We need the piece that closes the underside of a quadcopter's frame. Four arms, 10 mm thick and 30 mm wide at the root, lie on it at 45 degrees, with a 4 mm body plate above them. Positions are from the frame's centre, x sideways and y fore and aft.

- M4 arm bolts at (±36.8, ±36.8), heads 7.6 mm across, and M3 arm bolts at (±56, ±60.5), heads 5.5 mm across, all from below.
- M3 bolts for the electronics at (±15.25, ±15.25), also from below.
- M3 screws in the body plate at (±24, ±64), which a key must still reach from below.
- A 12 mm air hole in the body plate, on the centre, to be kept open.

Each motor lifts up to 50 N at 297 mm from the centre, which pulls an M4 bolt with about 350 N and an M3 arm bolt with about 400 N. Stay within 124 × 140 mm. It flies in dry weather; we build 1,000 a year.

The plate has to spread twelve bolts' pull over the arm roots and stay out of the way of four other screws. It is flat, so I drill and rout it from 4 mm phenolic laminate, which needs no tooling at 1,000 a year.

The worst pressure is under the head of an M3 arm bolt, and most of it comes from tightening. At the usual 1 N m the bolt pulls with about 1,000 N mm / (0.2 × 3 mm) = 1,670 N; with all of the 400 N from flight on top, that is 2,070 N. Between the 5.5 mm head and the 3.8 mm mouth of the hole it is 2,070 N / 12.4 mm² = 167 MPa, which the laminate bears: the usual grades stand over 200 MPa flatwise.

The outline is 122 × 132 mm. That leaves 3.4 mm of material between the outer M3 holes and the side edges. Between the corners both ends are cut back to y = ±52, so the screws at (±24, ±64) lie in the open.

Holes are 3.2 mm for M3 and 4.2 mm for M4, each with a 0.3 mm lead-in on the underside, where the bolts enter. A 12 mm hole continues the air path.

The model, in build123d:

```python
"""Clamp plate. It lies underside up, with the frame's centre at x = y = 0: the bolts enter at the upper face, z = 4."""

import math
from build123d import *

M3_CLEAR = 3.2
M4_CLEAR = 4.2
LEAD_IN = 0.3
CLAMP_T = 4
DECK_POST = (56, 60.5)
CLAMP_CORNERS = [(61, 66, 5), (44, 66, 4), (32, 52, 6)]
VENT_D = 12  # continues the body plate's air hole
ARM_BOLT_R = 52
STACK_PITCH = 30.5
QUARTERS = [(1, 1), (-1, 1), (-1, -1), (1, -1)]


def four(x, y):
    return [(sx * x, sy * y) for sx, sy in QUARTERS]


def polar(radius, angle):
    return radius * math.cos(math.radians(angle)), radius * math.sin(math.radians(angle))


STACK_HOLES = four(STACK_PITCH / 2, STACK_PITCH / 2)
ARM_BOLTS = four(*polar(ARM_BOLT_R, 45))


def rounded(corners):
    """A face through corners (x, y, radius)."""
    with BuildSketch() as face:
        Polygon(*[c[:2] for c in corners], align=None)
        for x, y, radius in corners:
            if radius:
                fillet(face.vertices().sort_by_distance((x, y, 0))[0], radius)
    return face.sketch


def all_round(quarter):
    """The corners of an outline that is the same left and right, fore and aft."""
    return [(sx * x, sy * y, r) for sx, sy in QUARTERS for x, y, r in quarter[::sx * sy]]


class LeadInHole(CounterSinkHole):
    """A through hole whose mouth is chamfered for the screw."""

    def __init__(self, d):
        super().__init__(d / 2, d / 2 + LEAD_IN, counter_sink_angle=90)


outline = rounded(all_round(CLAMP_CORNERS))
with BuildPart() as plate:
    extrude(outline, CLAMP_T)
    Hole(VENT_D / 2)
    with Locations((0, 0, CLAMP_T)):
        with Locations(STACK_HOLES + four(*DECK_POST)):
            LeadInHole(M3_CLEAR)
        with Locations(ARM_BOLTS):
            LeadInHole(M4_CLEAR)

result = plate.part
```
